- Seals the plate that brings the motor's current into a refrigerant compressor's iron casing.
- Both joint faces are machined flat and measure 260 x 160 mm.
- In the casing's face is a pocket, 196 x 96 mm with 10 mm corners, centred. The slack of six thick motor leads lies in it and must not catch on an edge.
- Twelve M10 screws, measured from the middle: at ±65 mm up and down, five each at 0, ±57.5 and ±115 mm along; and one at each end, ±115 mm along at mid-height. Each is tightened to 26.5 kN.
- Inside: R134a with polyolester oil, up to 24 bar when the compressor is shut off and only its relief valve protects it. Outside: weather.
- The joint is rarely opened.
- Yearly need: 120.

Filled PTFE resists both R134a and ester oil, but it must be squeezed to at least 15 MPa to seal. That decides the outline.

The screws give 12 x 26.5 = 318 kN. A gasket covering the whole 260 x 160 mm face would have 21,600 mm² and reach only 14.7 MPa. At 248 x 148 mm, 6 mm inside the face all round, it has 16,760 mm² and reaches 19 MPa. Gas at 24 bar on the pocket pushes back with 45 kN, a seventh of the clamping force.

The window matches the pocket, 196 x 96 mm, so no lip stands in the way of the leads. Between window and screw holes runs an unbroken band 11.5 mm wide, which does the sealing.

The holes are 11 mm, so the screws also locate the gasket. It is cut by a knife plotter from 1 mm sheet; 120 a year don't pay for a punch. It must not be cut by laser: PTFE that burns gives off poisonous fumes, hydrogen fluoride among them.

The model, in CadQuery:

```python
"""Terminal gasket."""

import cadquery as cq

GASKET_T = 1  # filled PTFE sheet, seated at 15 MPa or more
TERMINAL_SCREWS = (230, 130)
LEAD_ROOM = (196, 96)
TERMINAL_GASKET = (248, 148)


def terminal_screws():
    """Five along each long side, and one in the middle of each short one."""
    return [(u * TERMINAL_SCREWS[0] / 4, v * TERMINAL_SCREWS[1] / 2) for u in range(-2, 3) for v in (-1, 0, 1) if v or abs(u) == 2]


def rounded_sheet(size, r):
    return cq.Workplane("XZ").rect(*size).extrude(GASKET_T).edges("|Y").fillet(r)


def pad_gasket(size, r, screws, d):
    holes = cq.Workplane("XZ").pushPoints(screws).circle(d / 2).extrude(GASKET_T)
    return rounded_sheet(size, r).cut(holes)


gasket = pad_gasket(TERMINAL_GASKET, 9, terminal_screws(), 11).cut(rounded_sheet(LEAD_ROOM, 10))

result = gasket
```
